Eight leads, bundled 41 mm thick, lie in one slack turn inside the open underside of a welding robot's base and slide as the robot slews 170° each way; this part keeps them off the pedestal. Measured from the slewing axis, the room is round with a radius of 141 mm and opens to the rear 182 mm wide, where the bundle swings out to 159 mm before it enters a grip whose face stands at 164 mm. Four seats, 22 mm wide, face down 7 mm above the pedestal, with M4 threads at a radius of 152 mm on the diagonals; 300 are needed a year, for a dusty shop.

The leads weigh little, so a flat 2 mm sheet is enough. I cut it by laser from galvanised stock, which needs no coating afterwards, and brush it because the leads slide on it.

The disc has a radius of 138 mm and clears the wall by 3 mm. A tongue 150 mm wide runs back to 164 mm, up to the grip, because the bundle swings out beyond the disc there. Four ears, 18 mm wide, reach into the seats and carry the screw holes.

The thickness also has to suit the height. From the seats at 7 mm, 2 mm of sheet and a 4 mm screw head leave 1 mm above the pedestal. A 3 mm sheet would use up that gap.

The part in FreeCAD (millimetres):

```python
"""Loop tray."""

import math
import FreeCAD as App
import Part
from FreeCAD import Vector

CLEARANCE = {3: 3.4, 4: 4.5, 5: 5.5, 6: 6.6, 8: 9, 10: 11, 16: 18}


def polar(r, angle, u=0, v=0):
    return u + r * math.cos(math.radians(angle)), v + r * math.sin(math.radians(angle))


def spaced(count, first=0):
    return [first + 360 * k / count for k in range(count)]


REAR_X = -280
BOX_HALF = 100
STANDOFF = (10, 100)
J1_GROMMET_L = 16
CABLE_BAR_X = (REAR_X + STANDOFF[1], REAR_X + STANDOFF[1] + J1_GROMMET_L)
TRAY_R, TRAY_Z, TRAY_EAR_R, TRAY_EARS = 138, 7, 152, spaced(4, 45)
BOLT_M, GRIP = 4, 2

bottom = TRAY_Z - GRIP
up = Vector(0, 0, 1)

disc = Part.makeCylinder(TRAY_R, GRIP, Vector(0, 0, bottom))
disc.rotate(Vector(0, 0, 0), up, 180)  # seam inside the tongue

# tongue toward the cable bar
width = 2 * BOX_HALF - 50
tongue = Part.makeBox(-CABLE_BAR_X[1], width, GRIP, Vector(CABLE_BAR_X[1], -width / 2, bottom))
corners = [e for e in tongue.Edges if e.BoundBox.ZLength > GRIP / 2 and abs(e.CenterOfMass.x - CABLE_BAR_X[1]) < 0.01]
tongue = tongue.makeFillet(10, corners)

# ear along +X, with a round end about its bolt
ear_r = 18 / 2
a = Vector(TRAY_EAR_R - 20, -ear_r, bottom)
b = Vector(TRAY_EAR_R, -ear_r, bottom)
c = Vector(TRAY_EAR_R, ear_r, bottom)
d = Vector(TRAY_EAR_R - 20, ear_r, bottom)
ear_outline = Part.Wire([
    Part.LineSegment(a, b).toShape(),
    Part.Arc(b, Vector(TRAY_EAR_R + ear_r, 0, bottom), c).toShape(),
    Part.LineSegment(c, d).toShape(),
    Part.LineSegment(d, a).toShape(),
])
ear = Part.Face(ear_outline).extrude(up * GRIP)
ears = [ear.rotated(Vector(0, 0, 0), up, angle) for angle in TRAY_EARS]

tray = disc.multiFuse([tongue] + ears).removeSplitter()

for angle in TRAY_EARS:
    x, y = polar(TRAY_EAR_R, angle)
    tray = tray.cut(Part.makeCylinder(CLEARANCE[BOLT_M] / 2, GRIP + 2, Vector(x, y, bottom - 1)))

result = tray
Part.show(result)
```
